A titrator's burette slides on from the front, over a pump hung in the console. This part joins burette, pump and deck. Origin: push rod's axis at deck level; y to the rear; mm.

- Burette: 50 round, on a flange 59 wide, 4 thick, y -26 to 31, underside z 18.5; the flange's top and sides taper by 0.6° from y 0 to both ends. M6 ball plunger at (19.5, 25.5).
- Piston's foot: underside z 10.5, may hang 3 low.
- Push rod 14; its wiper, 19.2 across the rim, snaps into a 17 hole.
- Pump frame: top z 2.5, M4 at (±17, 14), (±17, 42).
- Valve tower: foot z 27, from y 32, M4 at (±13, 58); its wires come down within x 8 to 21, y 65 to 75.
- Deck: M4 at (0, -34.5), (0, 90.5); kerb 62.6 wide, 2.3 high, y -22.3 to 77.3.
- Dosing lifts the burette and pulls the frame down with 100 N, 200 N if the drive stalls.
- Leaks run out in front, never inside. Wiped with ethanol.
- 1,500 a year.

Burette and pump pull against each other, so this part closes that loop itself and the deck carries only weight and hand force. It is injection moulded in PC-ABS V0, with 2.5 mm walls.

- Two rails overlap the flange by 4.1 mm each, with 0.25 mm of play above its rear half. At 200 N each takes 100 N: 100 × 4.4 / (50 × 2.7² / 6) = 7 MPa, with the whole rail taken as thin as near its front.
- Ribs 1.8 mm thick tie the frame's bosses to the outer walls.
- The grooves under the rails are formed by slides from the front, so the floor below them stays closed.
- A trough 20 mm wide and 12 mm deep takes the piston's foot and the wiper's rim. It is open in front, where leaks run out.
- A sloped ledge in the trough lifts a low piston to 0.2 mm below its proper height as the burette slides in.

The part in FreeCAD (millimetres):

```python
"""Dock. x and y run from the push rod's axis; deck level, the brief's z 0, is z = 133 here."""

import FreeCAD as App
import Part
from FreeCAD import Vector
import math

DRAFT = 0.6
COVER_WALL = 2.5
SIDES = (-1, 1)
INSERT_D, INSERT_HOLE, BOSS_D = 4.95, 7, 9.5  # M4 heat-set inserts
BAY_Z = 133
EARS_Y, EAR_T = (-34.5, 90.5), 3
DOCK_HALF, DOCK_FRONT, DOCK_REAR, DOCK_Z, DOCK_LEAN = 37, -29, 85, 160, 11
FLANGE_HALF, FLANGE_Y, FLANGE_Z, SLIDE_PLAY = 29.5, (-26, 31), (151.5, 155.5), 0.25
CHANNEL_Z, NOTCH_W = FLANGE_Z[0], 20
NOTCH_Z, WIPER_D = 139.5, 17  # the trough's floor, and the wiper's hole in it
DETENT_AT, DETENT_BOSS = (19.5, 25.5), 12
FRAME_Z = (51.5, 135.5)
FRAME_SCREWS = [(s * 17, y) for s in SIDES for y in (14, 42)]
TOWER_SCREWS = [(s * 13, 58) for s in SIDES]
FOOT_Z = 143.5
CASING_R = 25


def slope(degrees):
    return math.tan(math.radians(degrees))


def pin(d, tip, root, draft=DRAFT):
    """A boss or a cored hole: d across at its tip, widening toward its root."""
    way = root - tip
    if not draft:
        return Part.makeCylinder(d / 2, way.Length, tip, way)
    return Part.makeCone(d / 2, d / 2 + way.Length * slope(draft), way.Length, tip, way)


def post(d, at, tip, root, draft=DRAFT):
    return pin(d, Vector(*at, tip), Vector(*at, root), draft)


def cored(d, at, floor, mouth):
    """A drafted hole that is d across half way down."""
    return post(d - abs(mouth - floor) * slope(DRAFT), at, floor, mouth)


def block(x, y, z):
    """A box between pairs of coordinates."""
    return Part.makeBox(x[1] - x[0], y[1] - y[0], z[1] - z[0], Vector(x[0], y[0], z[0]))


def rib(x, y, tip, root):
    """An upright rib over those spans at its tip, thicker at its root."""
    wires = []
    for z, grow in ((tip, 0), (root, abs(root - tip) * slope(DRAFT))):
        x0, x1, y0, y1 = x[0] - grow, x[1] + grow, y[0] - grow, y[1] + grow
        corners = [Vector(x0, y0, z), Vector(x1, y0, z), Vector(x1, y1, z), Vector(x0, y1, z)]
        wires.append(Part.makePolygon(corners + corners[:1]))
    return Part.makeLoft(wires, True, True)


def outline(points):
    """A wire through (u, v) corners; a third number rounds that corner."""
    corners = [Vector(p[0], p[1], 0) for p in points]
    bends = []
    for i, (p, here) in enumerate(zip(points, corners)):
        if len(p) > 2:
            radius = p[2]
            back = (corners[i - 1] - here).normalize()
            on = (corners[(i + 1) % len(corners)] - here).normalize()
            half = back.getAngle(on) / 2
            reach = radius / math.tan(half)
            middle = here + (back + on).normalize() * (radius / math.sin(half) - radius)
            bends.append((here + back * reach, middle, here + on * reach))
        else:
            bends.append((here,))
    edges = []
    for i, bend in enumerate(bends):
        edges.append(Part.LineSegment(bends[i - 1][-1], bend[0]).toShape())
        if len(bend) > 1:
            edges.append(Part.Arc(*bend).toShape())
    return Part.Wire(edges)


def across(points, reach=300):
    """A side view, with its corners in (y, z), drawn out both ways."""
    view = Part.Face(outline(points))
    view.Placement = App.Placement(Vector(-reach, 0, 0), App.Rotation(Vector(1, 1, 1), 120))
    return view.extrude(Vector(2 * reach, 0, 0))


def plinth_body(rear, top, lean, side, inset):
    """The tapered block on the deck, under a side view of its top."""
    wires = []
    for z in (BAY_Z - inset, top + 2):
        rise = z - BAY_Z
        x = DOCK_HALF - rise * slope(lean) - inset
        y0, y1 = DOCK_FRONT + rise * slope(5) + inset, rear - rise * slope(5) - inset
        r = 4 - inset
        wires.append(outline([(-x, y0, r), (x, y0, r), (x, y1, r), (-x, y1, r)]).translated(Vector(0, 0, z)))
    body = Part.makeLoft(wires, True, True)
    body = body.common(across([(-40, 120), (100, 120), *side])).Solids[0]
    if not inset:
        # the rim of the top, without the two seams that cross it beside y = 5
        rim = [e for e in body.Edges if e.BoundBox.ZMin > BAY_Z + 1
               and (abs(e.CenterOfMass.x) > 1 or abs(e.CenterOfMass.y - 5) > 10)]
        body = body.makeFillet(1.5, rim)
    return body


def ears(rear):
    tabs = []
    for y, root in zip(EARS_Y, (DOCK_FRONT + 1.5, rear - 1.5)):
        end = y + 5 if y > root else y - 5
        arc = Part.Arc(Vector(-5, y, BAY_Z), Vector(0, end, BAY_Z), Vector(5, y, BAY_Z)).toShape()
        sides = Part.makePolygon([Vector(5, y, BAY_Z), Vector(5, root, BAY_Z), Vector(-5, root, BAY_Z), Vector(-5, y, BAY_Z)])
        tab = Part.Face(Part.Wire([arc, *sides.Edges])).extrude(Vector(0, 0, EAR_T))
        tabs.append(tab.cut(Part.makeCylinder(2.25, EAR_T + 2, Vector(0, y, BAY_Z - 1))))
    return tabs


def dock_body(inset):
    top, floor, step = DOCK_Z - inset, CHANNEL_Z - inset, FLANGE_Y[1] + inset
    side = [(100, top), (step + 0.1, top), (step, floor), (-40, floor)] if inset else [(100, top), (5, top, 300), (-40, top - 2.5)]
    return plinth_body(DOCK_REAR, top, DOCK_LEAN, side, inset)


RAIL_X, RAIL_Y, RAIL_Z = CASING_R + 0.4, -24, FLANGE_Z[1] + SLIDE_PLAY


def trough(grow, top):
    """The piston's foot passes along it, and leaks run out at its open front."""
    low = NOTCH_Z - grow
    wires = []
    for z in (low, top):
        r = NOTCH_W / 2 + grow + (z - low) * slope(DRAFT)
        wires.append(Part.Wire([
            Part.Arc(Vector(r, 0, z), Vector(0, r, z), Vector(-r, 0, z)).toShape(),
            Part.LineSegment(Vector(-r, 0, z), Vector(-r, -40, z)).toShape(),
            Part.Arc(Vector(-r, -40, z), Vector(0, -40 - r, z), Vector(r, -40, z)).toShape(),
            Part.LineSegment(Vector(r, -40, z), Vector(r, 0, z)).toShape(),
        ]))
    return Part.makeLoft(wires, True, True)


def dock_channel():
    """Open above: the burette's way between the rails."""
    mouth = FLANGE_HALF + 1
    return rib((-RAIL_X, RAIL_X), (-60, FLANGE_Y[1]), CHANNEL_Z, DOCK_Z + 1).multiFuse([
        rib((-mouth, mouth), (-60, RAIL_Y), CHANNEL_Z, DOCK_Z + 1),
        trough(0, DOCK_Z),
    ]).removeSplitter()


def rail_groove(side):
    """Open only to the front, so that the floor holds on to both walls."""
    wires = []
    for y in (FLANGE_Y[1], -60):
        sink, rise = (FLANGE_Y[1] - y) * slope(DRAFT), -y * slope(DRAFT)
        inner, outer = side * (RAIL_X - 0.1), side * (FLANGE_HALF + SLIDE_PLAY + rise)
        corners = [Vector(inner, y, CHANNEL_Z - sink), Vector(outer, y, CHANNEL_Z - sink), Vector(outer, y, RAIL_Z + rise), Vector(inner, y, RAIL_Z + rise)]
        wires.append(Part.makePolygon(corners + corners[:1]))
    return Part.makeLoft(wires, True, True)


def setting_ledge():
    """It lifts a piston that was drawn out too far to 0.2 below its proper height."""
    toe, heel, top = DOCK_FRONT + 1.5, -NOTCH_W / 2 - 0.5, FOOT_Z - 0.2
    return rib((-1.2, 1.2), (toe, heel), top, NOTCH_Z - 0.5).common(across([(toe, NOTCH_Z - 0.5), (0, NOTCH_Z - 0.5), (0, top), (heel - 2.5, top)]))


def dock_ribs():
    """They carry the piston's thrust from the frame's bosses to the walls."""
    (x, rear), low = FRAME_SCREWS[-1], FRAME_Z[1] + 0.5
    spans = [((s * x - 0.9, s * x + 0.9), (DOCK_FRONT, rear)) for s in SIDES] + [((-DOCK_HALF, DOCK_HALF), (y - 0.9, y + 0.9)) for y in (NOTCH_W / 2 + COVER_WALL - 0.9, rear)]
    return [rib(*span, low, DOCK_Z) for span in spans]


WIRE_WAY = (8, 21), (65, 75)


def make_dock():
    dock = dock_body(0).cut(dock_body(COVER_WALL))
    within = dock_body(1)
    inner = [post(BOSS_D, at, FRAME_Z[1], DOCK_Z) for at in FRAME_SCREWS]
    inner += [trough(COVER_WALL, CHANNEL_Z), *dock_ribs()]
    added = ears(DOCK_REAR)
    added += [shape.common(within) for shape in inner]
    added += [post(BOSS_D, at, DOCK_Z - 9, DOCK_Z - 1) for at in TOWER_SCREWS]
    added.append(post(10, DETENT_AT, CHANNEL_Z - DETENT_BOSS, CHANNEL_Z - 1))
    dock = dock.multiFuse(added).removeSplitter()
    dock = dock.cut([dock_channel(), *map(rail_groove, SIDES), post(WIPER_D, (0, 0), BAY_Z, NOTCH_Z, 0)])
    dock = dock.fuse(setting_ledge()).removeSplitter()
    dock = dock.cut(across([(-40, RAIL_Z + 0.6), (RAIL_Y, RAIL_Z + 0.6), (RAIL_Y + 5, DOCK_Z), (-40, DOCK_Z)]))  # the rails' noses
    dock = dock.cut([post(INSERT_D - 0.2, at, FRAME_Z[1] + 13.5, FRAME_Z[1]) for at in FRAME_SCREWS])
    dock = dock.cut([post(4.4, at, DOCK_Z - COVER_WALL, FRAME_Z[1] + 13) for at in FRAME_SCREWS if at[1] > FLANGE_Y[1]])
    dock = dock.cut([cored(INSERT_D, at, DOCK_Z - INSERT_HOLE, DOCK_Z) for at in TOWER_SCREWS])
    dock = dock.cut(post(6, DETENT_AT, BAY_Z, CHANNEL_Z, 0))
    dock = dock.cut(block(*WIRE_WAY, (DOCK_Z - 4, DOCK_Z)))
    return dock.removeSplitter()


result = make_dock()
Part.show(result)
```
